A steel drawer slides in a steel housing on two of these, one along each lower edge, without grease. Both surfaces are powder coated and must not rub on each other.

Take the drawer's outer side face as x 0, the housing's floor as z 0, and y from the middle peg hole. The housing's side is at x 2.4 and its inner corner is R1. The drawer's underside is at z 1, its corner R2. Its side, 1 mm thick, has a 4.2 mm hole at y 0 and slots 6 x 4.2 mm at y ±130, all at z 7.5. It ends 142 mm behind the middle hole and 148 mm in front.

A fixed bridge on the housing, from x 0.6 outward, has its lower edge at z 12. The runner passes beneath it and must find its way in when the drawer is refitted. Open, the runner presses up there with 15 N and down at the housing's mouth with 33 N.

Service is from -40 to +50 °C. Yearly need: 8,000.

Acetal slides dry on paint, so the runner is an acetal angle, injection moulded. Its upright is 2 mm thick, which leaves 0.4 mm for play and powder. Its 1 mm foot reaches 4.5 mm under the drawer and carries it.

The top is at z 11.5, 0.5 mm below the bridge, and 1.4 mm of its width lies beneath. Both ends slope 4 mm over 6 mm to lead it in. The outer lower corner is R1.2, to stay off the housing's bend.

Three 4 mm pegs go through the drawer's side and are heat-staked into 7 mm heads, wider than the slots. From 20 to -40 °C the plastic shrinks more than the steel by 130 x 0.0001 x 60 = 0.8 mm at the outer pegs; the slots allow 1 mm.

At 284 mm it runs to the drawer's tail and is the same from both ends, so one mould serves left and right.

The model, in CadQuery:

```python
"""Runner. The right runner, from the drawer's side and the middle of its length; turned round, it is the left one.

z 0 is the underside of the housing's 1 mm floor sheet, so every z here is 1 mm more than in the brief.
"""

from math import radians, tan
import cadquery as cq

T = 1.0  # sheet of the housing and the drawer
PEG_D = 4
PEG_HEAD_D = 7
PEG_HEAD_H = 2
RUNNER_Y, RUNNER_T, RUNNER_H, RUNNER_W, RUNNER_FOOT = 11, 2, 11.5, 6.5, 1
RUNNER_R, RUNNER_LEAD, RUNNER_DROP = 1.2, 6, 4
PEG_PITCH = 130
PEG_Z = 8.5
DRAWER_Z = T + RUNNER_FOOT
SHELF_END = 295
RUNNER_L = SHELF_END - RUNNER_Y
DRAFT = 0.6
staked = True

top, tip, head = T + RUNNER_H, RUNNER_T - RUNNER_W, PEG_HEAD_D if staked else PEG_D
lean = -tip * tan(radians(DRAFT))
runner = (
    cq.Workplane("XZ")
    .workplane(offset=-RUNNER_L / 2)
    .polyline([(tip, T + lean), (0, T), (RUNNER_T, T), (RUNNER_T, top), (0, top), (0, DRAWER_Z), (tip, DRAWER_Z - lean)])
    .close()
    .extrude(RUNNER_L)
    .edges(cq.selectors.NearestToPointSelector((RUNNER_T, 0, T)))
    .fillet(RUNNER_R)
    .edges(cq.selectors.NearestToPointSelector((0, 0, DRAWER_Z)))
    .fillet(2 * T)
)

# Sloping ends lead it under the bridge
lead = (
    cq.Workplane("YZ")
    .polyline([(RUNNER_L / 2 - RUNNER_LEAD, top), (RUNNER_L / 2, top), (RUNNER_L / 2, top - RUNNER_DROP)])
    .close()
    .extrude(RUNNER_T)
)
runner = runner.cut(lead).cut(lead.mirror("XZ"))

# Three pegs pass through the drawer's side; staking spreads their ends into heads of the same volume
places = [(n * PEG_PITCH, PEG_Z) for n in (-1, 0, 1)]
pegs = cq.Workplane("YZ").pushPoints(places).circle(PEG_D / 2).extrude(-T)
heads = (
    cq.Workplane("YZ")
    .workplane(offset=-T)
    .pushPoints(places)
    .circle(head / 2)
    .extrude(-PEG_HEAD_H * (PEG_HEAD_D / head) ** 2)
)

result = runner.union(pegs).union(heads)
```
